One driven arm is needed for each jaw of a gripper, 600 a year. Take the pivot as origin, z towards the jaw pin at 74 mm, x outward.

At the pivot the arm straddles a head 26 mm thick, from which the drive's journals stand out to 27.2 mm overall. The drive shaft is 40 mm long, 6.01 mm round with two flats 4.22 mm apart, and is pressed without play into a seat of 6 and 4.2 mm. The flats run along z but lean 10° inward. At the far end the arm holds a 6 mm pin on both sides of a jaw that is 9.2 mm thick over its bush flanges.

The arm swings 60°, and the head reaches up to 22 mm from the pivot inside it. A parallel arm runs beside it, their lines never closer than 12.7 mm.

The shaft delivers 8.2 N m, reversing every cycle, and 16.3 N m for a moment if one jaw meets fixed work.

The flats decide the material. Each cheek takes half the torque, and the pressure at the flats' edges is 1.5 × 4,080 / (2.14² × 5.95) = 225 MPa, doubled if one jaw meets fixed work. I mill the link from heat-treated 42CrMo4, broach the seat through both cheeks at once and phosphate it.

It is one piece, forked at both ends, so both cheeks turn together. The wide fork has a 27.3 mm gap and cheeks of 6.35 mm. The gap runs in to 40 mm from the pivot with rounded corners, and clears the head. The narrow fork has a 9.5 mm gap, which leaves the jaw 0.3 mm of end play. Both mouths flare, so the forks slide on easily.

Seen from the side, the link is 9 mm wide and bends 4.2 mm outward at 31 mm. It stays clear of the parallel arm. The jaw pin's holes are 5.98 mm, for a press fit.

The model, in CadQuery:

```python
"""Outer link. It carries the whole torque on the shaft's flats, and so is of steel."""

import cadquery as cq
from math import atan2, copysign, cos, sin, sqrt

LEAD = 0.3  # lead-in of seats and holes
TIGHT = 0.02  # interference of pressed pins
LINK_L = 74
HEAD_D = 26
LINK_W, KNEE_X, KNEE_Z, KNEE_R_OUT, KNEE_R_IN = 9, 4.2, 31, 10, 20
ROOT_EYE, TIP_EYE = 13.5, 10.5
EYE_BLEND = 7.2  # the cutter's radius where an eye meets its leg
ROOT_D, TIP_D = 40, 18  # over the cheeks of each fork
WAIST_FROM, WAIST_TO = 31, 58
FLANGE_T, END_PLAY = 0.5, 0.3  # thrust faces under the cheeks
TONGUE_T = 8.2
ROOT_GAP, ROOT_GAP_END, ROOT_GAP_R = HEAD_D + 2 * FLANGE_T + END_PLAY, 40, 13
TIP_GAP, TIP_GAP_END, TIP_GAP_R = TONGUE_T + 2 * FLANGE_T + END_PLAY, 62, 3.2
FLARE, FLARE_L = 0.5, 1.5  # lead-in at the mouth of each fork
PIN_D, KEY_AF = 6, 4.2
KEY_TURN = -10  # of the flats, from the line through the link's two pins


def corners(body, *spots):
    """The edges of a body whose middles lie nearest to these spots."""
    return body.newObject([body.edges(cq.selectors.NearestToPointSelector(spot)).val() for spot in spots])


def both_sides(half):
    return [*half, *[(-x, z) for x, z in reversed(half)]]


def key_shaft(turn=0.0, d=PIN_D, af=KEY_AF):
    """The drive shaft along y: round, with two flats."""
    x, z = af / 2, sqrt(d**2 - af**2) / 2
    return (
        cq.Workplane("XZ")
        .workplane(offset=-ROOT_D)
        .transformed(rotate=(0, 0, -turn))
        .moveTo(x, -z)
        .lineTo(x, z)
        .threePointArc((0, d / 2), (-x, z))
        .lineTo(-x, -z)
        .threePointArc((0, -d / 2), (x, -z))
        .close()
        .extrude(2 * ROOT_D)
    )


def key_hole(part, turn):
    """The drive shaft's seat along y, with a lead-in at both mouths."""
    part = part.cut(key_shaft(turn))
    mouths = [edge for face in part.faces("<Y or >Y").vals() for edge in face.innerWires()[0].Edges()]
    return part.newObject(mouths).chamfer(LEAD)


def link_outline():
    """The bent side view of a link: z from the body pivot to the jaw pin, the knee toward +x."""
    w = LINK_W / 2
    low, high = atan2(KNEE_X, KNEE_Z), atan2(KNEE_X, LINK_L - KNEE_Z)
    mitre, lean = w / cos((low + high) / 2), (low - high) / 2
    knee = [(KNEE_X + k * mitre * cos(lean), KNEE_Z - k * mitre * sin(lean)) for k in (1, -1)]
    root = [(k * w * cos(low), -k * w * sin(low)) for k in (1, -1)]
    tip = [(k * w * cos(high), LINK_L + k * w * sin(high)) for k in (1, -1)]
    side = cq.Workplane("XZ").workplane(offset=-ROOT_D)
    outline = side.polyline([root[0], knee[0], tip[0], tip[1], knee[1], root[1]]).close().extrude(2 * ROOT_D)
    outline = corners(outline, (knee[0][0], 0, knee[0][1])).fillet(KNEE_R_OUT)
    outline = corners(outline, (knee[1][0], 0, knee[1][1])).fillet(KNEE_R_IN)
    for z, eye in ((0, ROOT_EYE), (LINK_L, TIP_EYE)):
        outline = outline.union(
            cq.Workplane("XZ").workplane(offset=-ROOT_D).center(0, z).circle(eye / 2).extrude(2 * ROOT_D)
        )
    up, down = sqrt(ROOT_EYE**2 / 4 - w**2), sqrt(TIP_EYE**2 / 4 - w**2)
    necks = [(x + up * sin(low), 0, z + up * cos(low)) for x, z in root]
    necks += [(x + down * sin(high), 0, z - down * cos(high)) for x, z in tip]
    return corners(outline, *necks).fillet(EYE_BLEND)


def fork_gap(gap, root, radius, tip):
    """The gap of a fork, from its rounded root out past its tips, which flare."""
    out = copysign(FLARE_L, tip - root)
    half = [(gap / 2, root), (gap / 2, tip - out), (gap / 2 + 2 * FLARE, tip + out), (gap / 2 + 2 * FLARE, tip + copysign(gap, out))]
    fork = cq.Workplane("YZ").workplane(offset=-ROOT_D).polyline(both_sides(half)).close().extrude(2 * ROOT_D)
    return corners(fork, (0, gap / 2, root), (0, -gap / 2, root)).fillet(radius)


def root_gap():
    return fork_gap(ROOT_GAP, ROOT_GAP_END, ROOT_GAP_R, -ROOT_EYE / 2)


def tip_gap():
    return fork_gap(TIP_GAP, TIP_GAP_END, TIP_GAP_R, LINK_L + TIP_EYE / 2)


def link_plan():
    """A link seen on its edge: a wide fork over the head, a waist, and a narrow fork for the jaw."""
    start, end = -ROOT_EYE, LINK_L + TIP_EYE
    y, z = (ROOT_D + TIP_D) / 4, (WAIST_FROM + WAIST_TO) / 2
    plan = (
        cq.Workplane("YZ")
        .workplane(offset=-ROOT_D)
        .moveTo(ROOT_D / 2, start)
        .lineTo(ROOT_D / 2, WAIST_FROM)
        .tangentArcPoint((y, z), relative=False)
        .tangentArcPoint((TIP_D / 2, WAIST_TO), relative=False)
        .lineTo(TIP_D / 2, end)
        .lineTo(-TIP_D / 2, end)
        .lineTo(-TIP_D / 2, WAIST_TO)
        .tangentArcPoint((-y, z), relative=False)
        .tangentArcPoint((-ROOT_D / 2, WAIST_FROM), relative=False)
        .lineTo(-ROOT_D / 2, start)
        .close()
        .extrude(2 * ROOT_D)
    )
    return plan.cut(root_gap()).cut(tip_gap())


def link_blank():
    link = link_outline().intersect(link_plan())
    d = PIN_D - TIGHT
    for plane, side in (("XZ", -1), ("ZX", 1)):
        mouth = cq.Workplane(plane, origin=(0, side * TIP_D / 2, LINK_L))
        link = link.copyWorkplane(mouth).cskHole(d, d + 2 * LEAD, 90, depth=TIP_D / 2)
    return link


result = key_hole(link_blank(), KEY_TURN)
```
